Cover the drive end of a two-row chain conveyor from above and from the discharge side. Pallets slide over it. Datum: the two seats it rests on (z 0), the drive shaft (y 0, toward the discharge) and the conveyor's middle (x 0).

- The shaft is at z −37. Covered chains run round it at x ±175, 23.5 wide, sweeping a radius of 54.3.
- Pallets pass at z +16.6, toward the discharge.
- Seats reach from x ±203 to ±213 and end at y +19, with M4 threads at x ±206, y −40 and 0.
- Rail ends stand at y −52.1, up to z +1, for x ±155 to ±195.
- On the motor's side a nut 11 across has its end at x −215, y −32, z −5. The motor floats a little.

Gaps beside the chains, and under the pallets where they first pass over the cover between the rows: at most 5. A hand may push with 200 N anywhere without lasting bend. 300 a year, in a dry hall.

One sheet does it: S235, laser cut, bent and powder coated. Hands touch it, so cut edges are brushed to a 0.3 break.

Two level tabs, 26 wide, sit on the seats. From y 20 the deck falls at 8° for 112, then a skirt of 108.5 hangs square to it, well below the chains. Slots 28 wide leave 2.25 on each side of a chain.

Between the chains the sheet isn't bent at the tabs' knee. It carries on up the slope for 71 as a tongue and ends 2.7 under the pallets. The gap then widens in their direction of travel.

A 200 N push at mid-brow acts 104 in front of the seats: 150 MPa in the two tabs at 4 mm thickness. At 3 mm it would be 267, above yield. Near a corner one tab may take most of it; that must be tested.

The tabs' rear edges stand 0.3 from the rails' ends, which square the guard. A relief, 2.5 deep, clears the motor's nut.

The deck has no openings but the chains' slots. A 32 hole at x ±115, 77 down the deck, would let fingers in: the chains run 52 from its rim, where a round opening of that size needs 120 (ISO 13857).

CAD program (FreeCAD, mm):

```python
"""Guard."""

import math
import FreeCAD as App
import Part
from FreeCAD import Vector

PITCH = 12.7
LINKS = 274
TEETH = 22
GAUGE = 350
RUN_LINKS = (LINKS - TEETH) // 2
AXIS_Y = RUN_LINKS * PITCH / 2
RAIL_W = 40
RAIL_L = 1496
FLANGE_W = 20
FLANGE_HOLE_X = 11
TOP_HOLE_YS = (-40, 0)
GUARD_T = 4  # so that the tabs bear a hand's force on the brow
GUARD_BEND_R = 4
GUARD_W = GAUGE + RAIL_W + 2 * FLANGE_W
GUARD_STOP_PLAY = 0.3  # the rails' ends square the tabs until they are screwed down
GUARD_REAR = RAIL_L / 2 + GUARD_STOP_PLAY - AXIS_Y
GUARD_KNEE = 20
GUARD_SLOPE = 8
GUARD_TONGUE = 71  # from the knee up the slope: its edge lies 2.7 under the pallets, too close for a finger
GUARD_DECK = 112
GUARD_SKIRT = 108.5
GUARD_SLOT_W = 28
GUARD_SLOT_END = 46
GUARD_SCREW_HOLE = 5
GUARD_SCREW_X = (GAUGE + RAIL_W) / 2 + FLANGE_HOLE_X
GUARD_CORNER_R = 3
GUARD_EDGE_BREAK = 0.3
GUARD_RELIEF = (20, 2.5)  # radius, depth: in the tab's edge behind the motor bracket
GEAR_BOLTS = 64
ARM_BOLTS = [(-GEAR_BOLTS / 2, side * GEAR_BOLTS / 2) for side in (-1, 1)]  # the motor's nuts: y and z from the shaft


def sheet_edges(shape, thickness):
    """The edges that run through a sheet."""
    return [e for e in shape.Edges if isinstance(e.Curve, Part.Line) and math.isclose(e.Length, thickness, abs_tol=1e-5)]


def sheet_corners(shape, thickness, places):
    """The edges through a sheet that lie nearest to those places."""
    edges = sheet_edges(shape, thickness)
    return [min(edges, key=lambda e: e.CenterOfMass.distanceToPoint(place)) for place in places]


def bend_arcs(corner, before, after):
    """The outer and inner arcs of a bend, from the inward normals of the sheet before and after it."""
    outer_r = GUARD_BEND_R + GUARD_T
    centre = corner + (before + after) * (outer_r / (1 + before.dot(after)))
    middle = (before + after).normalize()
    return [Part.Arc(centre - before * r, centre - middle * r, centre - after * r) for r in (outer_r, GUARD_BEND_R)]


slope = math.radians(GUARD_SLOPE)
down = Vector(0, math.cos(slope), -math.sin(slope))
under_tab = Vector(0, 0, -1)
under_deck = Vector(0, down.z, -down.y)
behind_skirt = down * -1
rear = Vector(0, GUARD_REAR, GUARD_T)
knee = Vector(0, GUARD_KNEE, GUARD_T)
brow = knee + down * GUARD_DECK
hem = brow + under_deck * GUARD_SKIRT
deck = App.Placement(knee, App.Rotation(Vector(1, 0, 0), -GUARD_SLOPE))
slot_end = GUARD_SLOT_END - GUARD_KNEE
relief_r, relief_depth = GUARD_RELIEF

# Fixing tabs, deck and skirt
knee_outer, knee_inner = bend_arcs(knee, under_tab, under_deck)
brow_outer, brow_inner = bend_arcs(brow, under_deck, behind_skirt)
rear_inner = rear + under_tab * GUARD_T
hem_inner = hem + behind_skirt * GUARD_T
profile = [
    Part.LineSegment(rear, knee_outer.StartPoint),
    knee_outer,
    Part.LineSegment(knee_outer.EndPoint, brow_outer.StartPoint),
    brow_outer,
    Part.LineSegment(brow_outer.EndPoint, hem),
    Part.LineSegment(hem, hem_inner),
    Part.LineSegment(hem_inner, brow_inner.EndPoint),
    brow_inner,
    Part.LineSegment(brow_inner.StartPoint, knee_inner.EndPoint),
    knee_inner,
    Part.LineSegment(knee_inner.StartPoint, rear_inner),
    Part.LineSegment(rear_inner, rear),
]
face = Part.Face(Part.Wire([curve.toShape() for curve in profile]))
guard = face.translated(Vector(-GUARD_W / 2, 0, 0)).extrude(Vector(GUARD_W, 0, 0))
opening_w = GAUGE + GUARD_SLOT_W
opening = Part.makeBox(opening_w, 2 * GUARD_DECK, GUARD_SKIRT, Vector(-opening_w / 2, slot_end - 2 * GUARD_DECK, -GUARD_SKIRT / 2))
guard = guard.cut(opening.transformed(deck.toMatrix()))

# Only the tabs are bent at the knee: the tongue between the chains carries on up the deck's slope
tongue_w = GAUGE - GUARD_SLOT_W
tongue = Part.makeBox(tongue_w, GUARD_TONGUE + slot_end, GUARD_T, Vector(-tongue_w / 2, -GUARD_TONGUE, -GUARD_T))
guard = guard.fuse(tongue.transformed(deck.toMatrix())).removeSplitter()
slot_sides = (tongue_w / 2, opening_w / 2)
corners = [(GUARD_W / 2, hem.y, hem.z), (GUARD_W / 2, GUARD_REAR, 0), *[(x, y, 0) for x in slot_sides for y in (GUARD_REAR, GUARD_SLOT_END)]]
places = [Vector(side * x, y, z) for side in (-1, 1) for x, y, z in corners]
guard = guard.makeFillet(GUARD_CORNER_R, sheet_corners(guard, GUARD_T, places))

# The gearmotor floats on the shaft, so the tab stays clear of its bracket's upper clinch nut
relief_at = Vector(relief_depth - GUARD_W / 2 - relief_r, ARM_BOLTS[1][0], -GUARD_T)
relief = Part.makeCylinder(relief_r, 3 * GUARD_T, relief_at)
relief = relief.rotated(relief_at, Vector(0, 0, 1), 180)  # keeps the cylinder's seam out of the tab
guard = guard.cut(relief)

# Hands meet the cut edges, so they are broken on both faces
across_sheet = sheet_edges(guard, GUARD_T)
cut_faces = [f for f in guard.Faces if any(e.isSame(across) for e in f.Edges for across in across_sheet)]
rims = [e for f in cut_faces for e in f.Edges if not any(e.isSame(across) for across in across_sheet)]
guard = guard.makeChamfer(GUARD_EDGE_BREAK, rims)
for side in (-1, 1):
    for y in TOP_HOLE_YS:
        guard = guard.cut(Part.makeCylinder(GUARD_SCREW_HOLE / 2, 3 * GUARD_T, Vector(side * GUARD_SCREW_X, y, -GUARD_T)))

result = guard
Part.show(result)
```
